Two small drawers lie side by side under the top of a chest, and an upright is needed between them at the front. It stands on a rail and reaches the underside of the top, 168 mm above. Measured from its front face, 6 mm dowels, 30 mm long, join it to the rail and to the top at 12 and 34 mm, on the centre line. Those at the head already project 15 mm from the top. Those at the foot are glued into this part first, and then enter holes bored right through the 18 mm rail. Behind it, 45 mm from the face, a guide strip begins. The drawers' inner sides run with their faces 19.5 mm apart when both drawers are in their nominal places, and this part steers them. The shut drawer fronts lie in front of it, with 3 mm between them, and stop against the rail below. It also props the middle of the top, which carries 30 kg. 2,000 are needed a year.

Steering sets the thickness. At 18 mm, each drawer has 0.75 mm of play on this side. The shut fronts, 3 mm apart, can therefore close up by 1.5 mm at most and never touch. Each front also covers 7.5 mm of the upright's face, so only a 3 mm strip of it shows.

The depth of 45 mm fills the space up to the guide and takes two dowels at each end, 22 mm apart, so the upright can't twist. Even the whole 30 kg would press on it with only 300 / 810 = 0.4 N/mm². Pine is ample, crosscut square with the grain upright, so its height hardly changes with humidity.

The 6 mm holes leave 6 mm of wood on both sides. They are 15 mm deep at the foot and 16 mm at the head. The extra depth there lets the top come down fully before its dowels touch bottom. The foot needs none: its dowels are pushed home in this part, and the 15 mm that stand out have 3 mm to spare in the rail.

CAD program (FreeCAD, mm):

```python
"""Divider."""

import FreeCAD as App
import Part
from FreeCAD import Vector

CASE_H = 1340
TIERS = 7
PITCH = 177
FIRST_Z = 100
RAIL_W = 45
RAIL_LAP = 10
DIVIDER_T = 18
RELIEF = 0.5
DOWEL = 6
DOWEL_L = 30
RAIL_DOWELS = (12, 34)
FRONT_Z = [FIRST_Z + tier * PITCH for tier in range(TIERS)]
DECK_Z = FRONT_Z[-1] + RAIL_LAP  # what the small drawers stand on
DOWEL_HOLE = DOWEL_L / 2  # a dowel is first glued into a blind hole, so half of it stands out

bottom_holes = [
    Part.makeCylinder(DOWEL / 2, DOWEL_HOLE, Vector(0, y, 0))
    for y in RAIL_DOWELS
]
top_holes = [
    Part.makeCylinder(
        DOWEL / 2,
        DOWEL_HOLE + 2 * RELIEF,
        Vector(0, y, CASE_H - DECK_Z),
        Vector(0, 0, -1),
    )
    for y in RAIL_DOWELS
]

divider = Part.makeBox(
    DIVIDER_T, RAIL_W, CASE_H - DECK_Z, Vector(-DIVIDER_T / 2, 0, 0)
).cut(bottom_holes + top_holes)

result = divider
Part.show(result)
```
